Three of these planet gears share the load in the last stage of a screwdriver's gearbox, so 3,600 are needed a year. Each meshes with an 18-tooth sun and a 54-tooth ring, both module 0.4 with a 20 degree pressure angle, and turns on a hardened 3 mm pin 7.2 mm from the gearbox's axis, between two faces 6.2 mm apart. At the stall torque either mesh carries 32 N; unloaded, the gear turns on its pin at 3,000 rpm, in grease, and it runs both ways.

The centre distance of 7.2 mm at module 0.4 leaves 18 teeth for the planet, which is just free of undercut. I use nearly all the room along the pin: a face of 6 mm with 0.2 mm of end play.

A planet's tooth is pushed from one side by the sun and from the other by the ring, so it bends both ways in each turn. The stress is 32 / (6 × 0.4 × 0.31) = 43 MPa, low for 16MnCr5. The hard case is there for the flanks and the bore.

The bore is 3.05 mm and runs straight on the pin. Both meshes together press with 64 N, or 3.6 MPa over 3 by 6 mm, at half a metre a second; greased, that needs no needle bearing. From bore to tooth root 1.6 mm remains.

The teeth are hobbed, and 0.2 mm chamfers at both ends ease the gear into mesh.

The part in CadQuery (millimetres):

```python
"""Output planet."""

import math
import cadquery as cq

RUN = 0.05  # clearance of running and bonded fits
MODULE = 0.4
PLANET_TEETH = 18
PRESSURE_ANGLE, BACKLASH, TOOTH_CHAMFER = 20, 0.03, 0.2
PLANET_D = MODULE * (PLANET_TEETH + 2)
OUTPUT_FACE = 6
PLANET_PIN = 3
PLANET_BORE = PLANET_PIN + RUN


def polar(radius, angle):
    return radius * math.cos(math.radians(angle)), radius * math.sin(math.radians(angle))


def flanks(teeth, inner_d, outer_d, thinner):
    """For each involute tooth its two flanks, as four points each, with the foot inside the base circle. The first tooth lies on +x."""
    base = MODULE * teeth / 2 * math.cos(math.radians(PRESSURE_ANGLE))
    involute = lambda angle: math.tan(angle) - angle
    half = lambda r: math.degrees((math.pi / 2 - thinner / MODULE) / teeth + involute(math.radians(PRESSURE_ANGLE)) - involute(math.acos(min(1, base / r))))
    radii = (inner_d / 2, base, MODULE * teeth / 2, outer_d / 2)
    return [([polar(r, k * 360 / teeth - half(r)) for r in radii], [polar(r, k * 360 / teeth + half(r)) for r in radii[::-1]]) for k in range(teeth)]


def toothed(teeth, inner_d, outer_d, thinner=BACKLASH):
    """The closed outline of a spur gear."""
    sides = flanks(teeth, inner_d, outer_d, thinner)
    outline = cq.Workplane("XY").moveTo(*sides[0][0][0])
    for k, ((up, down), (following, _)) in enumerate(zip(sides, sides[1:] + sides[:1])):
        outline = (
            outline.lineTo(*up[1])
            .threePointArc(up[2], up[3])
            .threePointArc(polar(outer_d / 2, k * 360 / teeth), down[0])
            .threePointArc(down[1], down[2])
            .lineTo(*down[3])
            .threePointArc(polar(inner_d / 2, (k + 0.5) * 360 / teeth), following[0])
        )
    return outline.close()


def spur(teeth):
    return toothed(teeth, MODULE * (teeth - 2.5), MODULE * (teeth + 2))


face = OUTPUT_FACE

blank = (
    cq.Workplane("XY")
    .circle((PLANET_D + 0.01) / 2)
    .circle(PLANET_BORE / 2)
    .extrude(face)
    .edges("%CIRCLE")
    .chamfer(TOOTH_CHAMFER)
)
wheel = blank.intersect(spur(PLANET_TEETH).extrude(face))

result = wheel
```
